- Closes the underside of a robotic mower's control panel against water (IP45).
- Datum: the panel's downward sealing plane, at the middle of the sealing line.
- Sealing line: a rib on a 108 × 99 mm rectangle with 6 mm corners, pressing on a 2 mm silicone cord that this part holds.
- Eight bosses end in the sealing plane, at x ±60.5, y ±29.5 and at x ±24, y ±56, for 2.9 mm thread-forming screws.
- Inside: a 100 × 91 mm circuit board, centred. Its underside is 5.1 mm below the plane, its longest pins 9 mm.
- One lead leaves straight down at x −13, y −29.5 through an M12 gland with a 5 mm locknut inside.
- Room: 30 mm below the plane, except for the gland.
- 30,000 a year.

This is a shallow tray with a flat sealing rim, moulded in ASA, which stands outdoor use.

It is 23 mm deep with 2 mm walls. That leaves about 16 mm between board and floor, enough for the gland's locknut and for the lead to plug in. The inside is about 103 mm wide at the rim, so the board clears the walls by over 1 mm. The walls have 1° of draft, and the outer floor edge is rounded.

The rim is a 3 mm flange. Its groove is 2.5 mm wide and 1.6 mm deep, which squeezes the 2 mm cord by 20% and leaves 1.4 mm of plastic beneath. The screws stand outside the groove on lugs 8 mm wide, so no screw hole crosses the seal. Each has a 3.2 mm clearance hole.

The floor has a single opening, a 12.2 mm hole for the gland.

CAD program (CadQuery, mm):

```python
"""Panel cover, placed as in the mower, with z up: the brief's datum lies at (0, -232.5, 217)."""

import cadquery as cq

SIDES = (1, -1)
CLEAR = {2.9: 3.2, 3.5: 3.9, 4.2: 4.6}
PANEL_SEAL, PANEL_CORD, COVER_Z, COVER_SCREWS = (-54, 54, -282, -183, 6), 2, (194, 217), [(60.5, -262), (60.5, -203), (24, -288.5), (24, -176.5)]  # cover under the panel
GLAND_HOLE = 12.2
GLAND_WALL = 2
SOCKETS = {  # x, y of the lead sockets on all the mower's boards; only "panel main", over this cover's gland, is used here
    "battery": (67, -26), "left motor": (67, 6), "right motor": (-67, 6), "blade motor": (-67, -26), "charge": (50, -51), "front": (28, -51), "vision": (6, -51), "panel": (-16, -51), "stop": (-40, -51),
    "front main": (9, -249), "sonar": (-9, -249), "vision main": (-11, -245), "camera": (12, -245), "panel main": (-13, -262), "stop main": (0, -73),
}


def paired(*spots):
    """Each spot and its twin on the other side."""
    return [(side * x, *rest) for x, *rest in spots for side in SIDES]


def seal_outline(z, grow=0):
    """The seal's rounded rectangle at height z, moved outward by grow."""
    x0, x1, y0, y1, r = PANEL_SEAL
    return (
        cq.Workplane("XY", origin=((x0 + x1) / 2, (y0 + y1) / 2, z))
        .rect(x1 - x0 - 2 * r, y1 - y0 - 2 * r)
        .offset2D(r + grow)
    )


def panel_cover_form(sink=0):
    """The cover under the panel board as one solid, sink under its outside."""
    floor, rim = COVER_Z
    return (
        seal_outline(rim + sink, -0.5 - sink)
        .extrude(floor - rim, taper=1)
        .faces("<Z").edges().fillet(4 - sink)
    )


def panel_groove(grow=0):
    floor, half = COVER_Z[1] - 0.8 * PANEL_CORD - grow, 1.25 + grow
    outer = seal_outline(floor, half).extrude(COVER_Z[1] + 1 - floor)
    inner = seal_outline(floor - 1, -half).extrude(COVER_Z[1] + 3 - floor)
    return outer.cut(inner)


floor, rim = COVER_Z
side_screws, end_screws = COVER_SCREWS[:2], COVER_SCREWS[2:]
middle = (end_screws[0][1] + end_screws[1][1]) / 2

# screw lugs, as bars across the cover that the hollow then parts
side_lugs = (
    cq.Workplane("XY", origin=(0, 0, rim - 3))
    .pushPoints([(0, y) for _, y in side_screws])
    .slot2D(2 * side_screws[0][0] + 8, 8)
    .extrude(3)
)
end_lugs = (
    cq.Workplane("XY", origin=(0, 0, rim - 3))
    .pushPoints(paired((end_screws[0][0], middle)))
    .slot2D(end_screws[1][1] - end_screws[0][1] + 8, 8, 90)
    .extrude(3)
)
gland_hole = (
    cq.Workplane("XY", origin=(0, 0, floor - 1))
    .pushPoints([SOCKETS["panel main"]])
    .circle(GLAND_HOLE / 2)
    .extrude(4)
)
screw_holes = (
    cq.Workplane("XY", origin=(0, 0, rim - 4))
    .pushPoints(paired(*COVER_SCREWS))
    .circle(CLEAR[2.9] / 2)
    .extrude(5)
)

result = (
    panel_cover_form()
    .union(seal_outline(rim - 3, 2.6).extrude(3))
    .union(side_lugs)
    .union(end_lugs)
    .cut(panel_cover_form(GLAND_WALL))
    .cut(panel_groove())
    .cut(gland_hole)
    .cut(screw_holes)
)
```
